The charging tower of a robot vacuum has two sprung contacts in its front panel. This part sits behind them, backs their springs and stops them. The datum is the plane of the panel's two screw bosses, at the middle between the contacts.

- Bosses: 44 mm to either side, 4.6 mm across, for 2.2 mm thread-forming screws put in from behind.
- Contact carriers: 58 mm to either side. With the robot docked, their rear edges stand 3 mm in front of the plane. They may go back that far and no further.
- Springs: one on each carrier's axis, 4.7 mm inside and 29.9 mm long when docked. They push with 1 N, and 1.6 N at the end of travel, and must not buckle or wander.
- A robot that drives on too far pushes each carrier with about 7 N.
- An air duct begins 12.7 mm behind the plane.
- Dry indoor air; 60,000 a year.

One piece can serve both springs, since they lie in line. I make it a flat bar of 130 x 12 x 2 mm whose front face lies on the bosses. The carriers then meet that face after exactly 3 mm, and no separate stop is needed.

The worst load is 7 N on a carrier, 14 mm outside the screw: about 100 N mm. Two ribs, 1.2 mm thick and 3 mm high, run along the back. With them the stress at the screw hole is about 8 MPa; a bare strip would see twice that and would also warp more easily. ABS is ample. The ribs end 5 mm behind the plane, well clear of the duct.

Each spring slips over a peg 4.2 mm thick and 12 mm long. That guides more than a third of its length and holds it while the bar is being screwed on.

Bar, ribs and pegs all draw in one direction, so a plain two-part injection mould makes it.

The part in build123d (millimetres):

```python
"""Spring bar. Across the panel's back, its seats on z = 0."""

import math
from build123d import *

DRAFT = 0.5
WALL = 2.0
SMALL = {"d": 2.2, "length": 6.5, "pilot": 1.75, "clear": 2.5, "boss": 4.6, "head": 4.2, "depth": 6}
SIDES = (-1, 1)  # right, left
CONTACT_Y = 58
BAR_SCREW = 44
SIDE = Plane.XZ
CUT = Mode.SUBTRACT


def shape(*corners):
    """A polygon; a corner (x, y, radius) is rounded."""
    points = [c[:2] for c in corners]
    if sum(a[0] * b[1] - a[1] * b[0] for a, b in zip(points, points[1:] + points[:1])) < 0:
        points.reverse()
    with BuildSketch() as s:
        Polygon(*points, align=None)
        for x, y, r in (c for c in corners if len(c) == 3 and c[2]):
            fillet(s.vertices().sort_by_distance((x, y, 0))[0], r)
    return s.sketch


def rect(x0, x1, y0, y1, r=0):
    return shape((x0, y0, r), (x1, y0, r), (x1, y1, r), (x0, y1, r))


def tile(size, at=(0, 0), r=0, grow=0):
    (w, h), (x, y) = size, at
    return rect(x - w / 2 - grow, x + w / 2 + grow, y - h / 2 - grow, y + h / 2 + grow, r and r + grow)


def prism(outline, z0, z1, draft=DRAFT, on=Plane.XY):
    """The outline, or a list of them, drawn from z0 to z1; it narrows on the way by the draft."""
    base, solids = on.offset(z0), []
    for face in (f for o in (outline if isinstance(outline, list) else [outline]) for f in o.faces()):
        solid = Solid.extrude(base * face, on.z_dir * (z1 - z0))
        if draft:
            walls = [f for f in solid.faces() if abs(f.normal_at().dot(on.z_dir)) < 0.01]
            solid = solid.draft(walls, Plane(base.origin, z_dir=on.z_dir * (z1 - z0)), draft)
        solids.append(solid)
    return solids[0] if len(solids) == 1 else solids


def pad(outline, z0, z1, draft=DRAFT, on=Plane.XY):
    add(prism(outline, z0, z1, draft, on))


def spun(profile, at=(0, 0), on=Plane.XY, start=0, arc=360):
    """A profile of (radius, height) corners revolved about the plane's normal."""
    return on * (Pos(*at) * Rot(0, 0, start) * Solid.revolve(SIDE * shape(*profile).face(), arc, Axis.Z))


def turn(profile, places=((0, 0),), on=Plane.XY, start=0, arc=360, mode=Mode.ADD):
    add([spun(profile, at, on, start, arc) for at in places], mode=mode)


def pin(places, d, z0, z1, draft=DRAFT, on=Plane.XY, mode=Mode.ADD):
    turn([(0, z0), (d / 2, z0), (d / 2 - abs(z1 - z0) * math.tan(math.radians(draft)), z1), (0, z1)], places, on, mode=mode)


def holes(places, d, z0, z1, draft=0, on=Plane.XY):
    pin(places, d, z0, z1, draft, on, CUT)


with BuildPart() as bar:
    pad(tile((2 * CONTACT_Y + 14, 12), r=3), -WALL, 0, 0)
    pad([tile((2 * CONTACT_Y + 6, 1.2), (0, s * 5.4)) for s in SIDES], -WALL, -WALL - 3, 0)
    pin([(s * CONTACT_Y, 0) for s in SIDES], 4.2, 0, 12)
    holes([(s * BAR_SCREW, 0) for s in SIDES], SMALL["clear"], -WALL, 0)

result = bar.part
```
